A floor frame across the inside of an aircraft's pod, which passes the front legs' load into the skin and carries the front of two equipment rails. x is to port, y aft, z up.
- Front face at y -489. A leg beam, 124 long and 16 high, lies against it, with M5 threads at x ±24 and ±56, z -151.4.
- Landing load: 0.9 kN upward through the beam, 8 mm or so ahead of the frame, so it also bends it fore and aft.
- Rails: 10 x 10 mm with corners of 2 mm radius, at x ±63, tops at z -127. An equipment tray lies on them, so nothing may stand higher.
- Skin, 1.5 thick; outside, y: half width/top/bottom: -517: 239/103/-171; -337: 258/179/-206; superellipse, exponent 2.6, widest at 42 % of height.
- A tape 38 wide and 0.6 thick runs along the keel inside; water must pass there.
- 50 a year.

The beam sits ahead of the frame, so a landing bends the plate out of its plane as well as pushing it up. Phenolic laminate is stiff and strong in both directions of the sheet and does not mind water. At 4 mm thick it is routed flat in one pass of profiles and holes.

The outline follows the inside of the skin out to x ±190, where the ends are cut upright, with 0.05 mm for adhesive at the front face. It is cut to the narrower of the plate's two faces, so a square-edged plate fits the tapering pod. Toward the rear face the gap widens to about 1 mm, and thickened epoxy fills it. The top edge is at z -127.2, just under the tray, and two notches 10.2 mm wide take the rails.

Four 5.5 mm holes take the beam's screws. Each carries about 230 N, or 11 MPa on 5 x 4 mm. A scallop 91 mm wide and 3.5 mm deep at the keel clears the tape and lets water through.

The part in CadQuery (millimetres):

```python
"""Nose frame. Floor frame over the front leg bow.

It lies flat here: x is to port, y is the brief's z, and z runs forward from the rear face, which is at the brief's y -485.
"""

import math
import cadquery as cq

POD_ROWS = [  # station, half width, top, bottom
    (-757, 0, -82, -82), (-717, 113, -33, -98), (-647, 181, 20, -126), (-517, 239, 103, -171), (-337, 258, 179, -206), (-117, 239, 223, -207),
    (123, 192, 233, -172), (383, 133, 218, -106), (643, 82, 187, -29), (883, 43, 149, 42), (1093, 13, 117, 94)]
NOSE = POD_ROWS[0][0]
FULLNESS, WAIST = 2.6, 0.42  # the section's exponent, and the height of its widest line
VEE = 0.026  # the slope at keel and crest is the shells' draft
SKIN = 1.5
BOND = 0.1
TAPE = (38, 0.6)
BULKHEAD = 4
BOW_LADDER, BOW_STRIP = 8, 1.2  # each bow is a ladder, bonded between two strips
BOW_THICK = BOW_LADDER + 2 * (BOW_STRIP + BOND)
BOWS = {"front": (-495, -215)}  # station, underside of the crown
GEAR_BEAM, GEAR_SPACER, BEAM_SCREWS = (124, 12, 16), (6.4, 12, 45), (24, 56)  # each bow is bolted through the skin to a beam on a bulkhead
NOSE_FRAME = BOWS["front"][0] + GEAR_BEAM[1] / 2
TRAY_Z = -127
RAIL = 10
RAIL_X = 63


def sin(a):
    return math.sin(math.radians(a))


def cos(a):
    return math.cos(math.radians(a))


def spline(xs, ys):
    """The natural cubic spline through the values, as a function."""
    steps, bends = [b - a for a, b in zip(xs, xs[1:])], [0.0] * len(xs)
    for _ in range(40):
        for i in range(1, len(steps)):
            kink = (ys[i + 1] - ys[i]) / steps[i] - (ys[i] - ys[i - 1]) / steps[i - 1]
            bends[i] = (6 * kink - steps[i - 1] * bends[i - 1] - steps[i] * bends[i + 1]) / (2 * (steps[i - 1] + steps[i]))

    def value(x):
        i = sum(x >= knot for knot in xs[1:-1])
        a, b = (xs[i + 1] - x) / steps[i], (x - xs[i]) / steps[i]
        return a * ys[i] + b * ys[i + 1] + ((a ** 3 - a) * bends[i] + (b ** 3 - b) * bends[i + 1]) * steps[i] ** 2 / 6
    return value


POD_LINES = [spline([math.sqrt(r[0] - NOSE) for r in POD_ROWS], [r[k] for r in POD_ROWS]) for k in (1, 2, 3)]


def skin_point(u, angle):
    half, top, bottom = (f(u) for f in POD_LINES)
    c, s = cos(angle), sin(angle)
    r = (abs(c) ** FULLNESS + abs(s) ** FULLNESS) ** (-1 / FULLNESS)
    vee = math.copysign(VEE * half * abs(r * c) * (1 - abs(r * c)) ** 2, -s)
    return cq.Vector(half * r * c, NOSE + u * u, bottom + (top - bottom) * (WAIST + (1 - WAIST if s > 0 else WAIST) * r * s) + vee)


def skin_points(y, inset):
    """The port half of the section at y, this far under the skin, from keel to crest."""
    points = []
    for k in range(17):
        angle, u = -90 + 11.25 * k, math.sqrt(max(y - NOSE, 0.1))
        for _ in range(8):
            p = skin_point(u, angle)
            normal = (skin_point(u + 0.01, angle) - p).cross(skin_point(u, angle + 0.05) - skin_point(u, angle - 0.05)).normalized()
            u = math.sqrt(max(y + inset * normal.y - NOSE, 0.01))
        inner = p - normal * inset
        points.append((inner.x * (0 < k < 16), inner.z))
    return points


def frame_edge(y):
    """The port half of a bulkhead's outline, lying flat: the narrower of its two faces."""
    pairs = zip(skin_points(y, SKIN + BOND / 2), skin_points(y + BULKHEAD, SKIN + BOND / 2))
    middle = skin_point(math.sqrt(y - NOSE), 0).z
    return [(min(a[0], b[0], key=abs), min(a[1], b[1], key=lambda z: abs(z - middle))) for a, b in pairs]


def both_sides(places):
    return [(side * x, y) for x, y in places for side in (1, -1)]


def beam_screws(which):
    return both_sides([(x, BOWS[which][1] + BOW_THICK + GEAR_SPACER[2] + GEAR_BEAM[2] / 2) for x in BEAM_SCREWS])


def rounded(places, w, h, r):
    """Blocks through the bulkhead, with rounded corners."""
    return cq.Workplane("XY").pushPoints(places).rect(w, h).extrude(BULKHEAD).edges("|Z").fillet(r)


edge = frame_edge(NOSE_FRAME)
ends = [(edge[1][0], VEE * edge[1][0]), (-edge[-2][0], VEE * edge[-2][0])]
blank = (
    cq.Workplane("XY")
    .spline(edge, tangents=ends, parameters=list(range(len(edge))), scale=False)
    .close()
    .extrude(BULKHEAD)
    .mirror("YZ", union=True)
)

# only the floor of the bulkhead is kept, under the tray
floor = cq.Workplane("XY").center(0, TRAY_Z - 50.2).rect(380, 100).extrude(BULKHEAD)

result = (
    blank.intersect(floor)
    # water runs through the scallop over the keel seam's tape
    .cut(rounded([(0, edge[0][1])], 2.4 * TAPE[0], 7, 3.2))
    .cut(rounded(both_sides([(RAIL_X, TRAY_Z)]), RAIL + 0.2, 2 * RAIL + 0.2, 1.6))
    .cut(cq.Workplane("XY").pushPoints(beam_screws("front")).circle(5.5 / 2).extrude(BULKHEAD))
)
```
